Each vacuum cup of a glass-lifting machine must give way by 12 mm against a spring when it meets the pane, and this part guides it in a square carrier tube 50 mm deep with 20 mm reamed holes through both walls. With the carrier's rear face as datum, the cup's aluminium back plate rests 114 mm ahead and has an M12 thread 22 mm deep, the glass lies 156 mm ahead, and the spring, 36 mm inside, fills the space between carrier and plate. A cup carries up to 1 kN of pane, sideways or along the axis, the cup must not fall out of the carrier, and 1,200 parts are needed a year for outdoor use.

Sideways load settles the guide. With 1 kN acting 106 mm ahead of the carrier, the stem bends with 106 N m, and a 19.9 mm shank sees 137 MPa. C45 carries that, and zinc plating protects it. All its features are round, so it is turned from bar.

The shank runs with 0.1 mm of play in both walls. At 62 mm it steps up to a 30 mm collar, which meets the carrier after exactly 12 mm and so protects the spring. The collar also keeps the coils centred, with 3 mm to spare.

At the front, an M12 stud 21 mm long screws into the cup plate. A 9.4 mm relief at its root lets the collar's face seat flat on the plate, so the thread isn't left to bend alone. The rear end has an M8 thread, 17 mm deep, for a screw and a large washer that keep the stem in the carrier.

The model, in build123d:

```python
"""Cup stem."""

import math
from build123d import *

THREAD = {5: (0.8, 4.2), 6: (1, 5), 8: (1.25, 6.8), 10: (1.5, 8.5), 12: (1.75, 10.2), 16: (2, 14), 20: (1.5, 18.5), 24: (2, 22)}
RELIEF_W = 3
TUBE_W = 50
CUP_BACK = 114
CUP_TRAVEL = 12
CUP_STEM_D = 20
CUP_STEM_TAP = 17
CUP_STUD_D, CUP_STUD_L, CUP_NECK_D = 12, 21, 9.4
Z = Vector(0, 0, 1)
UPRIGHT = (Align.CENTER, Align.CENTER, Align.MIN)
CUT = Mode.SUBTRACT


def tan(degrees):
    return math.tan(math.radians(degrees))


def along(at, way):
    """A place whose z points that way."""
    return Location(Plane(origin=at, z_dir=way))


def outline(*corners, mode=Mode.ADD):
    """Sketch: straight lines from corner to corner; a third number rounds that corner."""
    face = Face(Wire.make_polygon([c[:2] for c in corners]))
    for c in corners:
        if len(c) > 2:
            face = face.fillet_2d(c[2], [face.vertices().sort_by_distance(c[:2])[0]])
    add(face, mode=mode)


def rod(d, at, way, length, mode=Mode.ADD):
    with Locations(along(at, way)):
        Cylinder(d / 2, length, align=UPRIGHT, mode=mode)


def spun(*corners, mode=Mode.ADD):
    """A section (radius, z) revolved about z."""
    with BuildSketch(Plane.XZ) as s:
        outline(*corners)
    revolve(s.sketch, Axis.Z, mode=mode)


def drilled(d, depth, at, way):
    """A blind hole that ends in the drill's point."""
    rod(d, at, way, depth, CUT)
    with Locations(along(Vector(at) + way * depth, way)):
        Cone(d / 2, 0, d / 2 / tan(59), align=UPRIGHT, mode=CUT)


def tapped(d, depth, at, way):
    """A blind tapped hole, drilled three pitches deeper."""
    pitch, core = THREAD[d]
    rod(d, at, way, depth, CUT)
    drilled(core, depth + 3 * pitch, at, way)


r, collar, face = CUP_STEM_D / 2 - 0.05, 15, CUP_BACK
stud, neck, tip = CUP_STUD_D / 2, CUP_NECK_D / 2, CUP_BACK + CUP_STUD_L
with BuildPart() as p:
    spun((0, 0), (r - 1, 0), (r, 1), (r, TUBE_W + CUP_TRAVEL), (collar - 1, TUBE_W + CUP_TRAVEL), (collar, TUBE_W + CUP_TRAVEL + 1), (collar, face - 1), (collar - 1, face),
         (neck, face), (neck, face + RELIEF_W), (stud, face + RELIEF_W), (stud, tip - 1.3), (neck, tip), (0, tip))
    tapped(8, CUP_STEM_TAP, (0, 0, 0), Z)

result = p.part
```
